- Protects the loose wires in the hollow shaft of a robot arm's shoulder joint, where they twist as the joint turns up to 360° each way.
- Origin: front face of the joint's torque sensor; plus is toward the drive board.
- The sensor and the ring behind it have 15.25 mm bores, from 0 to 21.
- A steel tube, 15 mm inside, follows from 21 to 157.5. Its end is a cut edge.
- The drive board's rubber grommet begins at 163.6 and stands still while the liner turns with the steel tube.
- A slit silicone bush that holds the wires is pushed 6 mm into the front end. It is 14.1 mm across when free.
- The wires have thin PTFE insulation.
- 300 a year.

Wires that twist must not rub on steel edges, so a smooth plastic tube covers the whole way. PA6 slides well and takes wear. It is cut from tube extruded to size, as the shape has no other feature.

It is 14.8 mm outside, which leaves 0.1 mm all round in the steel tube for bonding. The wall is only 0.5 mm, to keep 13.8 mm free for the wires. That bore also squeezes the silicone bush by 0.3 mm, so the bush holds by itself.

The liner is 161.1 mm long. It starts flush with the sensor's face and stands 3.6 mm out of the steel tube at the far end, so no wire reaches the cut edge. There it stops 2.5 mm short of the grommet, which does not turn with it.

The part in CadQuery (millimetres):

```python
"""Heavy cable liner. Here z = 0 is the mouth of the joint's shell; the sensor's front face, the brief's origin, lies at z = -10."""

import cadquery as cq

CUP_BOSS_SEAT = 2
BOARD = 1.6
BOARD_POST = 8
TUBE_WALL = 1
LINER_WALL = 0.5
RING_W = 5
RING_SEAT = 2
SEAL_WEB = 1

# The arm's core
ball_w = 7
seal_w = 4
tube_d = 17
tube_bore = tube_d - 2 * TUBE_WALL
liner_d = tube_bore - 0.2

# The heavy joint cartridge; z runs from the shell's mouth toward its cap
screw = 4
cup_l = 50
sensor_t = 11
stack = 20
winding = 7
brake_w = 19

z_seat = 1  # the sensor's rim on the output flange
z_sensor = z_seat - sensor_t
z_clamp = z_sensor
z_roller = screw + 1
z_cup = z_roller + CUP_BOSS_SEAT
z_gear = z_cup + cup_l
z_seal = z_gear + 1.5
z_ball = z_seal + seal_w + SEAL_WEB
z_wall = z_ball + ball_w
z_stack = z_wall + 1 + winding
z_rear_ball = z_stack + stack + winding + 1
z_rear = z_rear_ball + 2
z_plate = z_rear + ball_w
z_tail = z_plate + brake_w + 2  # the tail bearing's seat
z_ring = z_tail + RING_SEAT
z_reader = z_ring + RING_W + 2
z_board = z_reader + BOARD + BOARD_POST


def cable_liner_sizes():
    """It turns with the output, and ends under the grommet in the drive board."""
    return liner_d, LINER_WALL, z_clamp, z_board - 4


def make_cable_liner():
    d, wall, start, end = cable_liner_sizes()
    return (
        cq.Workplane("XY", origin=(0, 0, start))
        .circle(d / 2)
        .circle(d / 2 - wall)
        .extrude(end - start)
    )


result = make_cable_liner()
```
